We need 200,000 a year of a compound gear that takes the drive from a servo's motor and passes it, slower, to the next gear on the motor's own axis, 9 mm away. It turns freely on a fixed 1.5 mm steel pin between a 3.2 mm boss at z 0 and another gear at z 4.45 mm. Its driver has 11 teeth (module 0.3, 20°, shift +0.45) from z −0.1 to 2.1; the wheel that it drives has 48 (module 0.3, 20°, shift −0.45) from z 2.05 to 3.75. At stall it carries 14.5 N·mm, it runs at up to 3,200 rpm, greased, from −10 to +55 °C.

Both meshes have 9 mm centres at module 0.3, so each pair totals 60 teeth: a wheel of 49 below and a pinion of 12 above. Acetal runs well on a greased steel pin and moulds both rings in one shot. Teeth and bore lie in the same mould half, so they stay concentric.

The wheel is 1.2 mm thick and ends at z 1.35, 0.7 mm below the driven wheel, which overlaps it. The pinion carries 14.5 / 1.8 = 8 N. Shifted by +0.45 against undercut, it keeps nearly 0.8 mm of plastic between root and bore.

The bore is 1.55 mm, for 0.05 mm of play, and 4.15 mm long, which leaves 0.15 mm free at each end. Three gates lie in dimples 0.4 mm deep at 3.2 mm radius, outside the boss, so no scar rubs on the thrust face.

The part in CadQuery (millimetres):

```python
"""First gear. A thin wheel with its pinion on top. The part is drawn from the wheel's underside, which runs at the brief's z 0.15."""

import math
import cadquery as cq

LEAD_IN = 0.3
EDGE_BREAK = 0.1
PIN_PLAY = 0.05
STAGE_1, STAGE_2 = (0.3, 11, 49, 0.45, 20, 0.025), (0.3, 12, 48, 0.45, 20, 0.025)
PINION_ADDENDUM, WHEEL_ADDENDUM, ROOT_CLEARANCE = 0.9, 1.0, 0.25  # in modules
DECK = 20.0
END_PLAY, WHEEL_GAP = 0.15, 0.7  # with all end play taken up, two wheels stay 0.25 apart
GEAR_1_FACE = 1.2
GEAR_2_FACE = 1.7
GEAR_1_Z = DECK + 0.35
GEAR_2_Z = GEAR_1_Z + GEAR_1_FACE + WHEEL_GAP
GEAR_3_Z = GEAR_2_Z + GEAR_2_FACE + WHEEL_GAP
GEAR_1_H = GEAR_3_Z - END_PLAY - GEAR_1_Z
GATES = 3
GATE_WELL_D = 1.8
GATE_WELL_DEPTH = 0.4
GEAR_1_GATE_R = 3.2
CENTRE_PIN_D = 1.5


def turned(profile):
    """A round feature about the upright axis; the profile is (diameter, z) from one end to the other."""
    points = [(0, profile[0][1]), *[(d / 2, z) for d, z in profile], (0, profile[-1][1])]
    return cq.Workplane("XZ").polyline(points).close().revolve(360, (0, 0, 0), (0, 1, 0))


def toothed(stage, teeth, shift, addendum, mate_addendum, phase):
    """An involute spur gear's outline, a tooth centred at the phase angle. Each root is one full round, tangent to both flanks."""
    module, alpha, thinning = stage[0], math.radians(stage[4]), stage[5]
    pitch_r = module * teeth / 2
    base_r, tip_r = pitch_r * math.cos(alpha), pitch_r + module * (addendum + shift)
    root_r = pitch_r - module * (mate_addendum + ROOT_CLEARANCE - shift)
    at_pitch = (math.pi / 2 + 2 * shift * math.tan(alpha) - thinning / module) / teeth

    def roll(r):
        return math.acos(min(base_r / r, 1))

    def half_tooth(r):
        return at_pitch + math.tan(alpha) - alpha - math.tan(roll(r)) + roll(r)

    def flank(r, tooth, side):
        angle = math.radians(phase + 360 * tooth / teeth) + side * half_tooth(r)
        return (r * math.cos(angle), r * math.sin(angle))

    def bottom(r):
        """The radius down to which a round reaches that leaves the flanks at r."""
        half_gap = math.pi / teeth - half_tooth(r)
        return r * (math.cos(half_gap) - math.sin(half_gap) * math.tan(math.pi / 4 - (half_gap + roll(r)) / 2))

    blend_r = next(r for r in (root_r + k * module / 100 for k in range(100)) if bottom(r) >= root_r)
    foot_r = max(base_r, blend_r)
    radii = [foot_r + (tip_r - foot_r) * (k / 6) ** 2 for k in range(7)]
    outline = cq.Workplane("XY").moveTo(*flank(blend_r, 0, -1))
    for k in range(teeth):
        if foot_r > blend_r:
            outline = outline.lineTo(*flank(foot_r, k, -1))
        outline = (
            outline.spline([flank(r, k, -1) for r in radii[1:]], includeCurrent=True)
            .lineTo(*flank(tip_r, k, 1))
            .spline([flank(r, k, 1) for r in radii[-2::-1]], includeCurrent=True)
        )
        if foot_r > blend_r:
            outline = outline.lineTo(*flank(blend_r, k, 1))
        outline = outline.threePointArc(flank(bottom(blend_r), k + 0.5, 0), flank(blend_r, k + 1, -1))
    return outline.close()


def pinion(stage):
    return toothed(stage, stage[1], stage[3], PINION_ADDENDUM, WHEEL_ADDENDUM, 0)


def wheel(stage, facing):
    """The stage's wheel, with a gap toward its pinion."""
    return toothed(stage, stage[2], -stage[3], WHEEL_ADDENDUM, PINION_ADDENDUM, facing + 180 / stage[2])


def teeth_between(gear, z0, z1):
    return gear.extrude(z1 - z0).translate((0, 0, z0))


def running_bore(pin_d, z0, z1):
    """A gear's bore, with a lead-in at the end that goes over the pin."""
    d = pin_d + PIN_PLAY
    return turned([(d + 2 * LEAD_IN, z0), (d, z0 + LEAD_IN), (d, z1 - EDGE_BREAK), (d + 2 * EDGE_BREAK, z1)])


def gate_wells(radius):
    """Dimples in a wheel's underside, clear of its thrust face, in which the gate scars lie sunk."""
    well = turned([(GATE_WELL_D, 0), (GATE_WELL_D - GATE_WELL_DEPTH, GATE_WELL_DEPTH)]).val()
    return cq.Workplane("XY").polarArray(radius, 0, 360, GATES).eachpoint(lambda loc: well.moved(loc))


result = (
    teeth_between(wheel(STAGE_1, 180), 0, GEAR_1_FACE)
    .union(teeth_between(pinion(STAGE_2), GEAR_1_FACE, GEAR_1_H))
    .cut(running_bore(CENTRE_PIN_D, 0, GEAR_1_H))
    .cut(gate_wells(GEAR_1_GATE_R))
)
```
